The front of a tube cassette is a 4 mm aluminium plate, 412 mm wide and 368 mm high, weakened by sight windows that run from 29 to 316 mm above its bottom edge, and this part stiffens it across its full width where a handle is fixed. The handle's two 12 mm feet, each held by an M4 screw into the plate, stand 80 mm to each side of the centreline, 135 mm above that edge, and a hand may pull on it with 100 N; behind the plate, 10 mm thick end guides are centred 201 mm from the centreline, each with M3 threads for this part 127 and 223 mm above the plate's bottom edge. The operator must still see the tubes above and below the part, and eight are needed a year.

Stiffness across the windows is wanted with little weight, so I use a shallow channel of 1.2 mm 5052-H32 sheet, laser cut and bent. This alloy takes the tight 1.2 mm inside radius.

The web is 132 mm high and 412 mm long. Its two edges turn outwards to a depth of 8 mm. A flat strip of that sheet has a second moment of 132 x 1.2³ / 12 = 19 mm⁴; the flanges raise it to about 300 mm⁴.

It sits from 109 to 241 mm above the plate's edge, which leaves about 80 mm of window open below and 75 mm above.

Without screw holes nothing would hold the band, so its web has six. Four of 3.4 mm lie over the end guides, 201 mm to each side of the centreline, 127 and 223 mm above the plate's edge, so that M3 screws pass through band and plate into solid metal. Two of 4.5 mm lie under the handle's feet, 80 mm to each side, 135 mm above that edge, and let its M4 screws clamp the band to the plate.

CAD program (build123d, mm):

```python
"""Cassette band. x = 0 is the plate's centreline, y = 0 its front face, and its bottom edge lies at z = 33; the flanges point to -y."""

from build123d import *

RIGHT = (1, 0, 0)
CUT = Mode.SUBTRACT
TUBE_L = 390
GUIDE_IN = TUBE_L / 2 + 1
GUIDE_T = 10
CASSETTE_HALF = GUIDE_IN + GUIDE_T
BAND_Z, BAND_T, BAND_LIP = (142, 274), 1.2, 8
HOLES = (  # diameter, distance to each side of the centreline, heights
    (3.4, GUIDE_IN + GUIDE_T / 2, (160, 256)),  # M3 screws into the end guides
    (4.5, 80, (168,)),  # M4 screws of the handle
)


def outline(*corners):
    """A closed outline; a corner with a third number is rounded to that radius."""
    turn = sum(a[0] * b[1] - b[0] * a[1] for a, b in zip(corners, corners[1:] + corners[:1]))
    with BuildSketch() as sketch:
        Polygon(*[c[:2] for c in (corners if turn > 0 else corners[::-1])], align=None)
        for x, y, r in (c for c in corners if len(c) == 3):
            fillet(sketch.vertices().sort_by_distance((x, y, 0))[0], r)
    return sketch.sketch


def folded(path, t, r):
    """The section of a sheet that lies on the left of a path, bent to the inside radius r at each corner."""
    ways = [(Vector(b) - Vector(a)).normalized() for a, b in zip(path, path[1:])]
    near, far = [], []
    for k, point in enumerate(path):
        a, b = ways[max(k - 1, 0)], ways[min(k, len(ways) - 1)]
        across = Vector(point) + Vector(-a.Y - b.Y, a.X + b.X) * (t / (1 + a.dot(b)))
        turn = a.cross(b).Z
        radii = ((), ()) if abs(turn) < 1e-9 else ((r + t,), (r,)) if turn > 0 else ((r,), (r + t,))
        near.append((*point, *radii[0]))
        far.append((across.X, across.Y, *radii[1]))
    return outline(*near, *far[::-1])


def along_x(sketch, x0, x1, mode=Mode.ADD):
    """Extrudes a sketch in y and z."""
    extrude(Plane.YZ.offset(x0) * sketch, amount=x1 - x0, dir=RIGHT, mode=mode)


low, high = BAND_Z
with BuildPart() as part:
    along_x(folded([(-BAND_LIP, low), (0, low), (0, high), (-BAND_LIP, high)], BAND_T, BAND_T), -CASSETTE_HALF, CASSETTE_HALF)
    for d, x, heights in HOLES:
        with Locations(*[(side * x, 0, z) for side in (-1, 1) for z in heights]):
            Cylinder(d / 2, 4 * BAND_T, rotation=(90, 0, 0), mode=CUT)  # through the web

result = part.part
```
